A brace's length lock has a sliding thumb button. This cover holds it and its spring. Measure x from the housing's end and z from the bar's inner face.

- It closes a deck at z 5, 41 mm wide, from x 0 to 48. Behind it the housing rises to z 13.3.
- Spigots, 1.2 mm high, stand on the deck out to y ±18.3.
- The bar, 34 mm wide with its top at z 3, enters at x 0. The deck is open above it up to x 8.
- The button is 20.3 mm wide, lies from x 10.1 to 38.5 and slides 5.5 mm outward. Flanges at its foot reach y ±11.85 and z 6.2. Behind x 30.8 it is open underneath up to z 10.3, save for a socket round the spring, 6.8 mm wide, that reaches down to the button's foot and ends at x 33.
- A 3 mm coil spring starts at x 30.8, needs 15.3 mm of length and pushes with up to 5 N.
- Two ST2.2 tapping screws come up at x 27, y ±14.8, with tips at z 9.8.
- Sweat and knocks.
- Volume: 2,000 a year.

The button must slide but never fall out. A recess 34 by 21 mm, with 2 mm corners, gives it its 5.5 mm stroke. The rim around the recess starts at z 6.4, which is 0.2 mm above the flanges, and traps them.

With the button at rest, the rear of the recess would lie open over the spring. A ledge with its top at z 10.1 closes that gap, and the hollow button passes over it. Under the ledge, two ribs 3.4 mm apart guide the spring to its seat at x 46.1.

PA6 is moulded with 1.9 mm side walls that fit over the spigots. Two bosses have 1.75 mm pilots, 5.6 mm deep, so the screws cut their own threads and do not show from outside. The roof is crowned to z 13.3, level with the housing behind. At the front, a thin strip reaches down to z 3.2 and narrows the opening above the bar.

The model, in CadQuery:

```python
"""Slide cover."""

from math import radians, tan
import cadquery as cq

DRAFT = 1
PLAY = 0.2  # between moulded or cut faces that slide
BAR_W = 34
BAR_T = 3
HOUSING_W, HOUSING_FOOT, NOSE_R, NOSE_CORNER = 41, -8, 85, 3
DECK_Z, DECK_TOP = BAR_T + PLAY, 5
COVER_LENGTH, COVER_TOP, COVER_WALL, CROWN, SHOULDER = 48, 13.3, 1.9, 1.3, 2
BRIDGE_X = 8
COVER_SCREWS = [(27, 14.8), (27, -14.8)]
COVER_BOSS_D, COVER_PILOT, COVER_PILOT_DEPTH = 4.6, 1.75, 5.6
NOSE_STEP, NOSE_TOP, NOSE_SLOPE, NOSE_W = 3, 7.5, 25, 30
RECESS_X0, RECESS_X1, RECESS_W, RECESS_R = 10, 44, 21, 2
LEDGE_Z, LEDGE_TOP = 8.6, 10.1
BUTTON_TRAVEL = 5.5
BUTTON_Z = DECK_TOP + 0.1
FLANGE_T = 1.1
RIM_Z = BUTTON_Z + FLANGE_T + PLAY
COVER_SEAT = COVER_LENGTH - COVER_WALL
SPRING_ROOM = 3.4


def drafted(sketch, z0, z1, draft=DRAFT):
    """The sketch at z0, narrowing on its way to z1."""
    prism = cq.Workplane("XY").placeSketch(sketch).extrude(abs(z1 - z0), taper=draft)
    if z1 < z0:
        prism = prism.mirror("XY")
    return prism.translate((0, 0, z0))


def rectangle(x0, x1, y0, y1, r=0.0):
    sketch = cq.Sketch().push([((x0 + x1) / 2, (y0 + y1) / 2)]).rect(x1 - x0, abs(y1 - y0)).reset()
    if r:
        sketch = sketch.vertices().fillet(r).reset()
    return sketch


def block(x0, x1, y0, y1, z0, z1, r=0.0, draft=DRAFT):
    return drafted(rectangle(x0, x1, y0, y1, r), z0, z1, draft)


def disc(d, at=(0, 0)):
    return cq.Sketch().push([at]).circle(d / 2).reset()


def housing_plan(length):
    return (
        rectangle(-1, length, -HOUSING_W / 2, HOUSING_W / 2)
        .push([(NOSE_R, 0)])
        .circle(NOSE_R, mode="i")
        .reset()
        .vertices("<X")
        .fillet(NOSE_CORNER)
        .reset()
    )


def crowned(x0, x1, top):
    """All that lies under a shallow crown between two bevelled shoulders."""
    y, side = HOUSING_W / 2 - SHOULDER - PLAY, top - CROWN
    return (
        cq.Workplane("YZ", origin=(x0, 0, 0))
        .moveTo(y, side)
        .lineTo(y + 4, side - 4)
        .lineTo(y + 4, 2 * HOUSING_FOOT)
        .lineTo(-y - 4, 2 * HOUSING_FOOT)
        .lineTo(-y - 4, side - 4)
        .lineTo(-y, side)
        .threePointArc((0, top), (y, side))
        .close()
        .extrude(x1 - x0)
    )


def nose_cone(shift, z0, z1):
    lean = tan(radians(NOSE_SLOPE))
    cone = cq.Solid.makeCone(
        NOSE_R + (NOSE_TOP - z0) * lean,
        NOSE_R + (NOSE_TOP - z1) * lean,
        z1 - z0,
        cq.Vector(NOSE_R + NOSE_STEP + shift, 0, z0),
        cq.Vector(0, 0, 1),
    )
    return cq.Workplane(obj=cone)


def cover_hollow():
    half = HOUSING_W / 2 - COVER_WALL - PLAY
    return (
        block(0, COVER_LENGTH - COVER_WALL, -half, half, DECK_TOP, COVER_TOP)
        .intersect(crowned(-1, COVER_LENGTH, COVER_TOP - 2))
        .intersect(nose_cone(2, DECK_TOP - 1, COVER_TOP + 1))
    )


def cover_tunnel():
    """Under the ledge, where two ribs guide the spring to its seat."""
    tunnel = block(RECESS_X1 - BUTTON_TRAVEL - 2, COVER_SEAT + 0.02, -RECESS_W / 2 + 0.5, RECESS_W / 2 - 0.5, DECK_TOP, LEDGE_Z, draft=DRAFT / 2)
    for way in (-1, 1):
        tunnel = tunnel.cut(block(RECESS_X1 - BUTTON_TRAVEL + 1, COVER_LENGTH, way * SPRING_ROOM / 2, way * (SPRING_ROOM / 2 + 1.2), LEDGE_Z + 1, DECK_TOP - 1))
    return tunnel


def cover_core():
    """All that the cover has hollow: less the frame round its recess and two screw bosses, with their pilots."""
    core = (
        cover_hollow()
        .cut(block(RECESS_X0 - 1.5, COVER_LENGTH + 1, -RECESS_W / 2 - 1.6, RECESS_W / 2 + 1.6, COVER_TOP, RIM_Z, 2.5))
        .cut(block(RECESS_X1 - BUTTON_TRAVEL + 1, COVER_LENGTH + 1, -RECESS_W / 2 + 1, RECESS_W / 2 - 1, COVER_TOP, DECK_TOP - 1))
    )
    for x, y in COVER_SCREWS:
        core = core.cut(drafted(disc(COVER_BOSS_D + 0.2, (x, y)), COVER_TOP, DECK_TOP - 1))
        core = core.cut(block(x - 1.4, x + 1.4, y * 0.75, y, COVER_TOP, RIM_Z))
    pilots = (
        cq.Workplane("XY", origin=(0, 0, DECK_TOP))
        .pushPoints(COVER_SCREWS)
        .circle(COVER_PILOT / 2)
        .extrude(COVER_PILOT_DEPTH)
    )
    return core.union(pilots).union(cover_tunnel())


def cover_recess():
    return block(RECESS_X0, RECESS_X1, -RECESS_W / 2, RECESS_W / 2, COVER_TOP, RIM_Z, RECESS_R).cut(
        block(RECESS_X1 - BUTTON_TRAVEL + PLAY, RECESS_X1 + 1, -RECESS_W, RECESS_W, RIM_Z, LEDGE_TOP)
    )


front = nose_cone(0, NOSE_TOP, COVER_TOP + 1).union(
    block(-5, COVER_LENGTH + 5, -HOUSING_W, HOUSING_W, DECK_TOP, NOSE_TOP, draft=0)
)
for way in (-1, 1):  # the step in the nose ends in a horn at each corner
    horn = [(3, way * (NOSE_W / 2 + 3.5)), (3, way * HOUSING_W), (11, way * HOUSING_W), (11, way * (NOSE_W / 2 - 2.5))]
    front = front.union(drafted(cq.Sketch().polygon(horn + horn[:1]), DECK_TOP, COVER_TOP + 1, 3))

mouth = (
    rectangle(0, BRIDGE_X, -BAR_W / 2, BAR_W / 2)
    .push([(NOSE_R, 0)])
    .circle(NOSE_R - 0.3, mode="i")
    .circle(NOSE_R - 2.3, mode="s")
    .reset()
)

cover = (
    drafted(housing_plan(COVER_LENGTH + 0.1), HOUSING_FOOT, COVER_TOP + 1)
    .intersect(crowned(-1, COVER_LENGTH + 1, COVER_TOP))
    .intersect(front)
    .cut(cover_core())
    .cut(cover_recess())
    .union(drafted(mouth, DECK_Z, DECK_TOP, 0))
)

result = cover
```
